In a tracked robot's bogie, one of these on each side of the swing arm links the 20 mm pivot pin to the outer cheek plate. Take the pivot axis at the block's inner face as datum. The pin enters 12 mm and has an M8 thread in its end; a 10 mm stop pin enters 32 mm above it. The cheek lies 60.3 mm out, with holes for M6 screws 17 mm to each side, 4 and 34 mm below the axis. Wheels of 84 mm turn 66 mm ahead and behind, 13 mm below. The track's guide horns rise to 35 mm below the axis, up to 16.3 mm out. Each block carries 1.2 kN when the loaded robot rocks on one pair of bogies, in mud and water. We use 800 a year.

The block must reach 60.3 mm sideways between two wheels, so the wheels shape it. They leave 48 mm between them at axle height; I make the lower part 44 mm wide, with 2 mm clear on each side. Higher up it widens to surround the stop pin.

It is milled from 6061 from both ends and anodised. The inner end has a 20 mm seat, 12 mm deep, for the pivot pin and a reamed 10 mm hole for the stop pin. An M8 screw pulls the pin home through a 20 mm web; its head lies at the bottom of a 15 mm bore from the outer end. Four M6 threads, 13 mm deep, take the cheek.

The foot reaches 43 mm below the axis to hold the lower screws, and would hit the guide horns. So its inner 20 mm is cut back to 20 mm below the axis, 15 mm above the horns. At 1.2 kN on a 60 mm reach the bending stress is only a few MPa.

The model, in build123d:

```python
"""Bogie block, standing on its inner face: the origin is on the pivot axis there, Y points up and Z outward to the cheek."""

import math
from collections import namedtuple
from build123d import *

Z = Vector(0, 0, 1)
PITCH = {3: 0.5, 4: 0.7, 5: 0.8, 6: 1, 8: 1.25, 10: 1.5, 12: 1.75, 16: 2}
CLEAR = {3: 3.4, 4: 4.5, 5: 5.5, 6: 6.6, 8: 9, 10: 11, 12: 13.5, 16: 19}
TREAD = 35
WHEEL_R = 42
AXLE_Z = TREAD + WHEEL_R
PLATE_T, FRAME_HALF = 10, 61
OVERLAY_HALF = FRAME_HALF + PLATE_T
BOGIE_Z = 90
CHEEK_GAP = 1
ARM_T = 20
PIVOT = 20
PIVOT_SEAT = 12
BOGIE_STOP_R = 32
STOP_PIN = 10
STOP_SEAT = 14
BUSH_FLANGE_T = 1.5
END_PLAY = 0.2
SIDE_PLAY = BUSH_FLANGE_T + END_PLAY
BOGIE_SCREWS = [(y, z) for y in (-17, 17) for z in (-34, -4)]
BOGIE_END_R, BOGIE_APEX = 30, 58
SUNK_HEAD = 11.2


def at(x, y, z, up=Z, right=None):
    return Plane((x, y, z), x_dir=right, z_dir=up).location


def corner(before, point, after, r):
    """Start, middle and end of the arc that rounds a corner."""
    a, b = (before - point).normalized(), (after - point).normalized()
    half = math.radians(a.get_angle(b)) / 2
    return point + a * (r / math.tan(half)), point + (a + b).normalized() * (r / math.sin(half) - r), point + b * (r / math.tan(half))


def outline(points, plane=Plane.XY):
    """A sketch through corners (u, v) or (u, v, radius)."""
    if sum(a[0] * b[1] - b[0] * a[1] for a, b in zip(points, points[1:] + points[:1])) < 0:
        points = points[::-1]
    spots = [Vector(p[0], p[1]) for p in points]
    arcs = [corner(spots[k - 1], spots[k], spots[(k + 1) % len(spots)], p[2]) if len(p) > 2 and p[2] else (spots[k],) for k, p in enumerate(points)]
    edges = []
    for arc, following in zip(arcs, arcs[1:] + arcs[:1]):
        if len(arc) > 1:
            edges.append(Edge.make_three_point_arc(*arc))
        if (arc[-1] - following[0]).length > 1e-5:
            edges.append(Edge.make_line(arc[-1], following[0]))
    return plane * Face(Wire(edges))


def half_section(points):
    """The sketch of a turned piece, (radius, z), to revolve about Z."""
    return outline(points, Plane.XZ)


def oblong(u0, u1, v0, v1, r=0, plane=Plane.XY):
    return outline([(u0, v0, r), (u1, v0, r), (u1, v1, r), (u0, v1, r)], plane)


def block(x0, x1, y0, y1, z0, z1, r=0, mode=Mode.ADD):
    extrude(oblong(x0, x1, y0, y1, r, Plane.XY.offset(z0)), z1 - z0, mode=mode)


Bore = namedtuple("Bore", "kind at along d depth pitch spare", defaults=[None, 3])


def drilled(hole):
    """Diameter and depth of the drill that makes a hole."""
    pitch = hole.pitch or PITCH.get(hole.d, 0)
    if hole.kind.startswith("tap"):
        return round((hole.d - pitch) * 20 + 0.01) / 20, hole.depth + hole.spare * pitch
    return (hole.d - 0.2, hole.depth + 1) if hole.kind == "ream" else (hole.d, hole.depth)


def bore(holes):
    """Drilled, countersunk, reamed and tapped holes in the piece that is being built."""
    for hole in holes:
        d, depth = drilled(hole)
        step = [(d / 2, hole.depth), (d / 2, depth)] if d < hole.d else []
        point = 0 if hole.kind == "flat" else d / 2 / math.tan(math.radians(59))
        mouth = [(SUNK_HEAD / 2, -1), (SUNK_HEAD / 2, 0), (d / 2, (SUNK_HEAD - d) / 2)] if hole.kind == "sunk" else [(hole.d / 2, -1)]
        profile = half_section([(0, -1), *mouth, (hole.d / 2, hole.depth), *step, (0, depth + point)])
        add(at(*hole.at, hole.along) * Solid.revolve(profile, 360, Axis.Z), mode=Mode.SUBTRACT)


BOGIE_BOTTOM = AXLE_Z - BOGIE_Z - BOGIE_END_R
BLOCK_L, BLOCK_WEB, BLOCK_RELIEF = OVERLAY_HALF + CHEEK_GAP - ARM_T / 2 - SIDE_PLAY, 20, 20
BLOCK_OUTER = ([Bore("tap", (*p, BLOCK_L), -Z, 6, 13) for p in BOGIE_SCREWS]
               + [Bore("flat", (0, 0, BLOCK_L), -Z, 15, BLOCK_L - PIVOT_SEAT - BLOCK_WEB)])
BLOCK_INNER = [Bore("drill", (0, 0, 0), Z, CLEAR[8], PIVOT_SEAT + BLOCK_WEB + 1), Bore("flat", (0, 0, 0), Z, PIVOT, PIVOT_SEAT),
               Bore("ream", (0, BOGIE_STOP_R, 0), Z, STOP_PIN, STOP_SEAT)]
BLOCK_OUTLINE = [(0, BOGIE_APEX, 25), *[(s * y, z, r) for s, order in ((-1, 1), (1, -1))
                                        for y, z, r in [(42, 29, 1), (22, 8, 22), (22, BOGIE_BOTTOM, 2)][::order]]]
BLOCK_STEP = -20

with BuildPart() as piece:
    extrude(outline(BLOCK_OUTLINE), BLOCK_L)
    block(-30, 30, BOGIE_BOTTOM - 1, BLOCK_STEP, 0, BLOCK_RELIEF, mode=Mode.SUBTRACT)  # clears the guide horns
    bore(BLOCK_OUTER + BLOCK_INNER)

result = piece.part
```
